Behind the lens of a small flying camera, a sensor plate must be held flat against the back of its holder, and kept from knocks. The plate is 18.8 wide, 15.8 high and 1.2 mm thick, centred on the lens axis, with four 2.4 mm holes on a 15 x 12 mm pattern. The holder's rear face is 22 mm wide and reaches 9 mm above and below the axis; behind the plate's holes it has pilot holes 1.9 mm across and 6 mm deep. A ribbon leaves the plate at its lower edge and must not be pinched. The lens and plate weigh 10 g and see 10 g jolts, about 1 N. We need 300 a year.

The cover has to press on the plate and leave its lower edge free. It is a PETG plate, 22 wide and 2.6 thick, with a pocket 1.0 deep that matches the sensor plate's outline and runs out through the lower edge for the ribbon.

The plate stands 0.2 proud of the pocket, so it takes the screws' pull and the rim stays clear of the holder. In a pocket as deep as the plate is thick, the rim would meet the holder just as the floor met the plate, and a plate 0.1 thinner would lie loose. The ribbon still has the plate's full 1.2 between floor and holder.

The pocket has 0.25 of play at the sides and top, and 1.6 of material remains behind it. The cover rises 10.4 above the lens axis, a little past the holder, which leaves a 2.25 wall over the plate; flush with the holder it would be 0.85.

Four 2.4 holes pass 2.2 x 8 tapping screws through cover and plate. They bite 5.2 into the 6 mm pilot holes. The cover prints on its back with the pocket upward, so nothing needs support. The back's edges have 0.5 chamfers.

CAD program (CadQuery, mm):

```python
"""Sensor cover. Clamps the sensor plate to the holder; the ribbon leaves by its open lower edge. z = 0 is its back; y runs upward from 13 below the lens axis."""

import cadquery as cq

KNUCKLE_R = 4
PRINT_PLAY = 0.25
HOLDER_W = 22
LENS_H = 13
COVER_T, COVER_TOP, SENSOR_PLATE, SENSOR_SCREWS = 2.6, 23.4, (18.8, 15.8, 1.2), (15, 12)
TAPPING_D = 2.2
PLATE_PROUD = 0.2  # the sensor plate stands out of its pocket, so that the screws press on it and not on the rim

width, height, depth = SENSOR_PLATE
pocket = cq.Workplane("XY", origin=(0, LENS_H + height / 2 + PRINT_PLAY - COVER_TOP, COVER_T - depth + PLATE_PROUD)).box(
    width + 2 * PRINT_PLAY, COVER_TOP, depth - PLATE_PROUD, centered=(True, False, False)
)
cover = (
    cq.Workplane("XY", origin=(0, KNUCKLE_R, 0))
    .box(HOLDER_W, COVER_TOP - KNUCKLE_R, COVER_T, centered=(True, False, False))
    .edges("|Z")
    .fillet(1)
    .faces("<Z")
    .edges()
    .chamfer(0.5)
    .cut(pocket)
    .faces(">Z")
    .workplane(origin=(0, LENS_H, COVER_T))
    .rarray(*SENSOR_SCREWS, 2, 2)
    .hole(TAPPING_D + 0.2)
)

result = cover
```
